A cooler of about 40 kg hangs above the roof of a control cabinet, held at its two ends. This part holds the left end; 150 a year are needed.

Datum: the point on the roof under the middle of the cooler's left end wall. Out is to the left, away from the cooler.

- Cooler's end wall: upright, 254 mm deep, with two M6 threads 112 mm above the roof, 102 mm either side of the middle.
- Roof: 2 mm sheet, 260 mm deep, with two M8 threads 133 mm out, 102 mm either side of the middle. It is too thin to take the load at one edge.
- The cooler's underside stays 53 mm above the roof, for its air and a duct.
- Load: half the cooler, 200 N.
- Oil mist, 35 °C.

The load arrives at the cooler's end wall, but the roof can be bolted only 133 mm farther out, and its 2 mm sheet can't be relied on in between. So the bracket is an angle of 6 mm S235, stiff enough to reach across by itself.

If the roof gave no support at all, the foot would bend at the bolts with 200 N × 133 mm = 26.6 N m. Less two 9 mm holes, 236 mm of width remain, so the stress is 26 600 / (236 × 6² / 6) = 19 N/mm², far below the steel's 235.

The upright is 130 mm high, which leaves 18 mm above the M6 screws. The foot is 162 mm long and ends 29 mm beyond the M8 bolts. Both are 254 mm wide, as deep as the cooler, and fit the 260 mm roof.

One laser-cut blank with a single bend needs no weld at the loaded corner. It is powder coated against the mist.

The model, in CadQuery:

```python
"""Left cooler bracket."""

import cadquery as cq

HEIGHT = 1300
COOLER_W = 518
COOLER_D = 254
BRACKET_SHEET, BRACKET_FOOT, BRACKET_H = 6, 162, 130
BRACKET_BOLT_X, BRACKET_BOLT_Y, BRACKET_BOLT_Z = 392, 102, 1412
CLEAR = {3: 3.4, 4: 4.5, 5: 5.5, 6: 6.6, 8: 9, 10: 11}  # ISO 273

foot_x = BRACKET_BOLT_X - COOLER_W / 2
wall_z = BRACKET_BOLT_Z - HEIGHT

bracket = (
    cq.Workplane("XZ")
    .polyline([
        (0, BRACKET_H),
        (0, 0),
        (BRACKET_FOOT, 0),
        (BRACKET_FOOT, BRACKET_SHEET),
        (BRACKET_SHEET, BRACKET_SHEET),
        (BRACKET_SHEET, BRACKET_H),
    ])
    .close()
    .extrude(COOLER_D / 2, both=True)
)

# Bend: inside radius equal to the sheet thickness
bracket = (
    bracket
    .edges(cq.selectors.NearestToPointSelector((BRACKET_SHEET, 0, BRACKET_SHEET)))
    .fillet(BRACKET_SHEET)
    .edges(cq.selectors.NearestToPointSelector((0, 0, 0)))
    .fillet(2 * BRACKET_SHEET)
)

# Bolt holes in the foot and in the wall
foot_holes = (
    cq.Workplane("XY")
    .pushPoints([(foot_x, -BRACKET_BOLT_Y), (foot_x, BRACKET_BOLT_Y)])
    .circle(CLEAR[8] / 2)
    .extrude(BRACKET_SHEET)
)
wall_holes = (
    cq.Workplane("YZ")
    .pushPoints([(-BRACKET_BOLT_Y, wall_z), (BRACKET_BOLT_Y, wall_z)])
    .circle(CLEAR[6] / 2)
    .extrude(BRACKET_SHEET)
)

result = bracket.cut(foot_holes).cut(wall_holes)
```
